We need the body of a sweeping roller that turns at 1,300 rpm in a robot vacuum and carries both bristles and rubber blades. It stalls at 0.17 N·m.

- Blades: three V shapes, 120° apart. Each half turns 70° about the axis over 73.5 mm, and has a foot curved to 8.5 mm radius. Under each half are seven studs, 2.44 mm across and 3.9 mm long, every 10.6 mm from 6 mm off the middle.
- Bristles: V rows midway between the blades. Each tuft is 2 mm across, is stapled in with a wire anchor, and splays to 4.9 mm at its tip.
- End caps: round plugs, 5.94 mm across and 8 mm long.
- The guard's mouth is 152 mm wide and has a 4 mm bar across its middle.

Yearly need: 50,000. Bristles must not pull out in carpet.

Staples need depth, so the core is a thick tube: 17 mm outside to suit the blades' feet, 6 mm inside to suit the caps. Moulded, a 5.5 mm wall would sink and hide voids just where the anchors bite. Extruded ABS tube is sawn to 147 mm instead, and the tufting machine drills it.

There are 84 tuft holes, 2 mm across and 4.3 mm deep, so each tuft is held over two diameters. Counting the drill's point, 0.6 mm of wall remains above the bore.

The tufts stand 5 mm apart, which nearly closes each row at its tips. The first is 5.5 mm from the middle, so that its splayed tip clears the guard's bar by 1 mm.

Another 42 holes, 2.5 mm across, take the blades' studs. They set the blades' twist and carry the blows, so the glue doesn't work alone.

The model, in build123d:

```python
"""Roller core. A length of thick tube, so that each tuft is anchored two diameters deep."""

import math
from build123d import *

CORE_R = 8.5
CORE_X = 73.5
CORE_BORE = 6
TWIST, BLADE_PHASE, TUFTS, TUFT_X, TUFT_PITCH, TUFT_D, TUFT_ROOT = 70, -5, 14, 5.5, 5, 2, 4.2
STUDS, STUD_X, STUD_PITCH, STUD_D = 7, 6, 10.6, 2.5  # under each half of a blade
SIDES = (1, -1)


def sin(degrees):
    return math.sin(math.radians(degrees))


def cos(degrees):
    return math.cos(math.radians(degrees))


def tan(degrees):
    return math.tan(math.radians(degrees))


def polar(r, degrees, x=0, y=0):
    return x + r * cos(degrees), y + r * sin(degrees)


def outline(*corners):
    """A polygon; a third number rounds that corner."""
    area = sum(a[0] * b[1] - a[1] * b[0] for a, b in zip(corners, corners[1:] + corners[:1]))
    face = Face(Wire.make_polygon([c[:2] for c in corners[::1 if area > 0 else -1]]))
    for x, y, r in (c for c in corners if len(c) == 3 and c[2]):
        face = face.fillet_2d(r, [face.vertices().sort_by_distance((x, y, 0))[0]])
    return face


def cut(*solids):
    add(list(solids), mode=Mode.SUBTRACT)


def turned(*corners, at=(0, 0)):
    """A profile of (radius, z) revolved about an upright axis; its seam lies toward +y."""
    return Pos(*at) * Solid.revolve(Plane.YZ.location * outline(*corners), 360, Axis.Z)


def drilled_hole(d, depth):
    """From z = 0 down, with the drill's point."""
    return turned((0, -depth - d / 2 / tan(59)), (d / 2, -depth), (d / 2, 1), (0, 1))


def tuft_places():
    """Three V rows; z points out from the axis."""
    spots = [(120 * row + BLADE_PHASE + 60 + TWIST * (TUFT_X + k * TUFT_PITCH) / CORE_X, s * (TUFT_X + k * TUFT_PITCH)) for row in range(3) for s in SIDES for k in range(TUFTS)]
    return [Plane((*polar(TUFT_ROOT, a), z), (0, 0, 1), (*polar(1, a), 0)).location for a, z in spots]


def blade_frames():
    return [Rot(0, 0, 120 * k + BLADE_PHASE + TWIST / 2) for k in range(3)]


def stud_places(side):
    """Along the foot of one half of a blade; z points out from the axis."""
    spots = [(TWIST * (x / CORE_X - 0.5), side * x) for x in (STUD_X + k * STUD_PITCH for k in range(STUDS))]
    return [Plane((*polar(TUFT_ROOT, a), z), (0, 0, 1), (*polar(1, a), 0)).location for a, z in spots]


def core_holes():
    """Places and diameter of the holes for tufts and for the blades' studs."""
    return [(tuft_places(), TUFT_D), ([f * p for f in blade_frames() for s in SIDES for p in stud_places(s)], STUD_D)]


depth = CORE_R - TUFT_ROOT
with BuildPart() as core:
    Cylinder(CORE_R, 2 * CORE_X)
    Hole(CORE_BORE / 2)
    cut(*(p * Pos(0, 0, depth) * drilled_hole(d, depth) for places, d in core_holes() for p in places))

result = core.part
```
